A restaurant robot carries its tray far out in front. When a guest leans on the tray, the robot pitches forward over its front castors, and this part must catch it.

- It hangs under a 6.35 mm aluminium plate whose underside is 29.65 mm above the floor. The plate has a 6.6 mm hole for it, open from above.
- Castors swivel 250 mm ahead of the robot's axis, with 23 mm of trail. They touch the floor 227 mm ahead of it after a forward run, and 273 mm after a push backward; the foremost hole is at 298 mm.
- It stays clear of tile joints that stand 3 mm proud, yet lands before the robot has pitched 4.5 degrees.
- One piece may take 700 N, and may slide while loaded.
- It must not scratch or mark tiles. Floors are mopped daily.
- The plate around the hole is only 26 mm across.
- 180 are needed a year.

The gap to the floor settles the length. At 5 mm it clears a 3 mm joint with 2 to spare. The landing edge lies about 78 mm ahead of the castors' contact, so it touches at 3.7 degrees. That leaves 29.65 - 5 = 24.65 mm.

The 3.7 degrees hold after a forward run. Once the robot has been pushed backward, the edge lies only 32 mm ahead of the castors' contact and lands at about 9.4 degrees, which misses the 4.5 allowed. A gap small enough to cure that, under 2.5 mm, would strike the tile joints. So a robot that was pushed back must be rolled 200 mm forward, to swing its castors round, before it is left among guests.

Acetal slides on tile without marking it and doesn't mind water. The piece is turned from 22.225 mm rod, which fits the 26 mm of plate. A 4 mm bevel round the foot lets it ride over a joint if it is pushed along while down. The flat inside the bevel is 14.2 mm across, but the foot lands tilted by 3.7 degrees and stands on the flat's front rim. Acetal yields at about 70 MPa, so under 700 N the rim flattens until some 10 mm² bear: a strip 1.6 mm wide, pressed in by 0.1 mm. The skid can spare that.

An M6 thread, 15 mm deep, takes a screw from above. The drilling stops 6.65 mm short of the foot, so no metal can reach the floor.

The part in FreeCAD (millimetres):

```python
"""Anti tip skid. It rides clear of the floor, and lands when someone leans on the pan. Its foot lies on z = 0, which is 5 above the floor."""

import FreeCAD as App
import Part
from FreeCAD import Vector

SLAB = 6.35
CORE = {3: 2.5, 4: 3.3, 5: 4.2, 6: 5, 8: 6.8, 10: 8.5}
RUN_OUT = 3  # a blind hole is drilled this far past its thread
FLOOR_Z = 36  # top of the plate that it hangs under, above the floor
SKID_D = 22.225
SKID_GAP = 5
SKID_EDGE = 4
SKID_THREAD = 15
SKID_L = FLOOR_Z - SLAB - SKID_GAP


def bore(part, d, places, depth=None):
    """Holes along z at those places: through the piece, or down to a depth."""
    for p in places:
        base = p - Vector(0, 0, depth or 200)
        part = part.cut(Part.makeCylinder(d / 2, depth or 400, base))
    return part


def blind_thread(part, d, depth, places):
    part = bore(part, d, places, depth)
    return bore(part, CORE[d], places, depth + RUN_OUT)


skid = Part.makeCylinder(SKID_D / 2, SKID_L)
skid = skid.makeChamfer(SKID_EDGE, [e for e in skid.Edges if abs(e.CenterOfMass.z) < 0.001])
skid = skid.makeChamfer(0.5, [e for e in skid.Edges if abs(e.CenterOfMass.z - SKID_L) < 0.001])
skid = blind_thread(skid, 6, SKID_THREAD, [Vector(0, 0, SKID_L)])

result = skid
Part.show(result)
```
